- Turns a sweeper's steering stem, and passes the stem nut's clamping force to the upper bearing.
- Datum: the stem's axis and the top of the bearing's inner ring, which is 35 mm inside and about 53 mm outside.
- Stem: a 35 mm seat up to 22 mm above the ring; its M30 thread starts at 26 mm. The key is 10 x 8 x 18 mm with round ends, sunk 5 mm, its middle 11 mm up.
- Pinion: module 2, 18 teeth, 20 degrees, 90 mm away, from 3 to 25 mm up.
- Room: covers 80 mm from the axis. The fixed bearing housing ends 2 mm below the ring's top.
- Torque: 50 N m, 100 at peak; slow, to and fro, greased.
- 200 a year.

Pinion and centre distance call for 72 teeth: 2 x (72 + 18) / 2 = 90 mm. The tips reach 74 mm, 6 mm inside the covers.

The blank is turned from C45, broached and hobbed, then zinc plated. A face 20 mm wide lies inside the pinion's 22 mm, so small errors in height don't matter. At 100 N m the teeth carry 1.39 kN, about 81 MPa at the root.

A 48 mm hub stands 4 mm out below. It presses on the inner ring alone and lifts the teeth 6 mm clear of the fixed housing. With the hub the gear is 24 mm high, so it ends 2 mm above the stem's seat and the nut clamps it and not the stem.

The key is the hardest-worked spot: 5.7 kN on 3 x 8 mm of straight flank is 238 MPa at peak.

The part in CadQuery (millimetres):

```python
"""Steering gear. z = 0 is the underside of its teeth, 4 mm above the top of the bearing's inner ring; UPPER_CUP_Z, GEAR_Z and the key's height count from the floor."""

import math
import cadquery as cq

UPPER_CUP_Z = 367.75
MODULE = 2
WHEEL_TEETH = 72
BACKLASH = 0.1
GEAR_Z = 390
GEAR_W = 20
GEAR_HUB_D = 48
TAPER_BORE = 35  # bore
TAPER_T = 18.25  # width in all, back to back


def sin(a):
    return math.sin(math.radians(a))


def cos(a):
    return math.cos(math.radians(a))


STEM_KEY = (10, 5, 18, GEAR_Z + 7)  # width, depth, length, height of its middle


def gear_profile(teeth):
    """Involute teeth of 20 degrees, one of them on +x."""
    pitch = MODULE * teeth / 2
    base, root, tip = pitch * cos(20), pitch - 1.25 * MODULE, pitch + MODULE
    middle = (root + tip) / 2 - 0.3

    def involute(r):
        angle = math.acos(base / r)
        return math.tan(angle) - angle

    def point(r, k, hand):
        angle = 360 * k / teeth + hand * math.degrees((math.pi * MODULE / 2 - BACKLASH) / (2 * pitch) + involute(pitch) - involute(r))
        return r * cos(angle), r * sin(angle)

    profile = cq.Workplane("XY").moveTo(*point(root, 0, -1))
    for k in range(teeth):
        if k > 0:
            profile = profile.lineTo(*point(root, k, -1))
        profile = (
            profile.threePointArc(point(middle, k, -1), point(tip, k, -1))
            .lineTo(*point(tip, k, 1))
            .threePointArc(point(middle, k, 1), point(root, k, 1))
        )
    return profile.close()


hub = cq.Workplane("XY").circle(GEAR_HUB_D / 2).extrude(UPPER_CUP_Z + TAPER_T - GEAR_Z)
key_reach = TAPER_BORE / 2 + 3.3

gear = (
    gear_profile(WHEEL_TEETH)
    .extrude(GEAR_W)
    .union(hub)
    .faces(">Z")
    .workplane(origin=(0, 0, 0))
    .hole(TAPER_BORE)
    .faces(">Z")
    .workplane(origin=(0, 0, 0))
    .center(key_reach / 2, 0)
    .rect(key_reach, STEM_KEY[0])
    .cutThruAll()
)

result = gear
```
